The last gear of a 2 t hoist turns the shaft of its chain wheel. Distances run forward from that shaft's shoulder, which is 39 mm in diameter.

- The shaft has an involute spline 38 × 1 (36 teeth, 25°), at full depth from 13 mm onward. A circlip at 30 mm holds the gear against the shoulder.
- The driving pinion has 12 teeth, module 2, right-hand helix 9.0° and profile shift +0.4. It runs at 82 mm centres, with teeth from −8 to 33 mm. The reduction is 69:12.
- The rated lift takes 375 N m. An overload clutch ahead of the pinion slips at 97 N m, which makes 558 N m here.
- Housing ribs end 2 mm behind the shoulder, and a clutch plate turns 33 mm in front of it.
- The gear runs at 30 rpm in splash oil.
- The hoist should be light, as it is pushed along by hand.
- Plan for 3,000 a year.

At slip the teeth carry 558 N m / 0.0699 m = 8.0 kN. The gear therefore uses the whole 30 mm between shoulder and circlip for its 69 teeth. It is forged from 20MnCr5, then turned, broached, hobbed and case-hardened, which gives hard flanks on a tough core.

Between hub and rim the forging has a recess 9 mm deep on each side. That leaves a 12 mm web and saves about 1 kg, and the recesses need no machining. The rim keeps 7.7 mm under the teeth.

The hub stays at the full 30 mm. The helix pushes the rim sideways with 8.0 × tan 9.0° = 1.3 kN, and the long hub, held between shoulder and circlip, resists the tilting. Both faces are ground to fit there.

The spline bears over 17 mm of its length: 558 N m / 18 mm = 31 kN, on 36 × 2 × 17 mm² of flank, is 25 MPa.

CAD program (CadQuery, mm):

```python
"""Load gear. Z runs forward along the shaft's axis, with the shoulder at Z = 50 and the circlip at Z = 80."""

from math import acos, atan, cos, degrees, pi, radians, sin, tan
import cadquery as cq

JOINT = 80


class Gear:
    def __init__(self, module, count, shift, helix, angle=20, addendum=1, dedendum=1.25, backlash=0.1):
        self.module = module
        self.count = count
        self.shift = shift
        self.helix = helix
        self.angle = angle
        self.addendum = addendum
        self.dedendum = dedendum
        self.backlash = backlash


CENTRES = 82
SLOW_WHEEL = Gear(2, 69, -0.4, -degrees(acos(2 * (12 + 69) / (2 * CENTRES))))
BIG_HUB = Gear(1, 36, 0, 0, 25, 1.15, 1, 0)
LOAD_GEAR_BACK = 50


def pitch_r(gear):
    return gear.module * gear.count / cos(radians(gear.helix)) / 2


def tip_r(gear):
    return pitch_r(gear) + gear.module * (gear.shift + gear.addendum)


def root_r(gear):
    return pitch_r(gear) + gear.module * (gear.shift - gear.dedendum)


def flank(gear, shares):
    """Radius and half angle of an involute tooth, at those shares of its height."""
    slope = tan(radians(gear.angle))
    alpha = atan(slope / cos(radians(gear.helix)))
    base = pitch_r(gear) * cos(alpha)
    foot = max(base, root_r(gear))
    at_base = (pi / 2 + 2 * gear.shift * slope) / gear.count - gear.backlash / pitch_r(gear) / 2 + tan(alpha) - alpha
    return [(r, at_base - tan(acos(base / r)) + acos(base / r)) for r in (foot + (tip_r(gear) - foot) * share for share in shares)]


def polar(r, a):
    return r * cos(a), r * sin(a)


def gear_section(workplane, gear):
    """A tooth points along X."""
    side, step = flank(gear, (0, 0.12, 0.35, 0.65, 1)), 2 * pi / gear.count
    (root, wide), (tip, narrow) = side[0], side[-1]
    section = workplane.moveTo(*polar(root, -wide))
    for k in range(gear.count):
        mid = step * k
        section = (
            section
            .spline([polar(r, mid - half) for r, half in side[1:]], includeCurrent=True)
            .threePointArc(polar(tip, mid), polar(tip, mid + narrow))
            .spline([polar(r, mid + half) for r, half in side[-2::-1]], includeCurrent=True)
            .threePointArc(polar(root, mid + step / 2), polar(root, mid + step - wide))
        )
    return section.close()


def teeth(gear, start, end, middle):
    """Helical teeth; one points along X at the height middle."""
    twist = degrees(tan(radians(gear.helix)) / pitch_r(gear))
    workplane = cq.Workplane("XY", origin=(0, 0, start)).transformed(rotate=(0, 0, twist * (start - middle)))
    return gear_section(workplane, gear).twistExtrude(end - start, twist * (end - start))


def chamfered_bore(d, start, end, lead):
    return (
        cq.Workplane("XZ")
        .polyline([(0, start), (d / 2 + lead, start), (d / 2, start + lead), (d / 2, end - lead), (d / 2 + lead, end), (0, end)])
        .close()
        .revolve(360, (0, 0, 0), (0, 1, 0))
    )


MIDDLE = (LOAD_GEAR_BACK + JOINT) / 2

# as forged
web_profile = (
    cq.Sketch()
    .polygon([
        (27.5, LOAD_GEAR_BACK - 3),
        (59.5, LOAD_GEAR_BACK - 3),
        (57, LOAD_GEAR_BACK + 9),
        (30, LOAD_GEAR_BACK + 9),
        (27.5, LOAD_GEAR_BACK - 3),
    ])
    .vertices(">Y")
    .fillet(4)
    .reset()
)
recess = cq.Workplane("XZ").placeSketch(web_profile).revolve(360, (0, 0, 0), (0, 1, 0))

spline = gear_section(cq.Workplane("XY", origin=(0, 0, LOAD_GEAR_BACK)), BIG_HUB).extrude(JOINT - LOAD_GEAR_BACK)

result = (
    teeth(SLOW_WHEEL, LOAD_GEAR_BACK, JOINT, MIDDLE)
    .cut(recess)
    .cut(recess.mirror("XY", (0, 0, MIDDLE)))
    .cut(chamfered_bore(2 * root_r(BIG_HUB), LOAD_GEAR_BACK, JOINT, 0.5))
    .cut(spline)
)
```
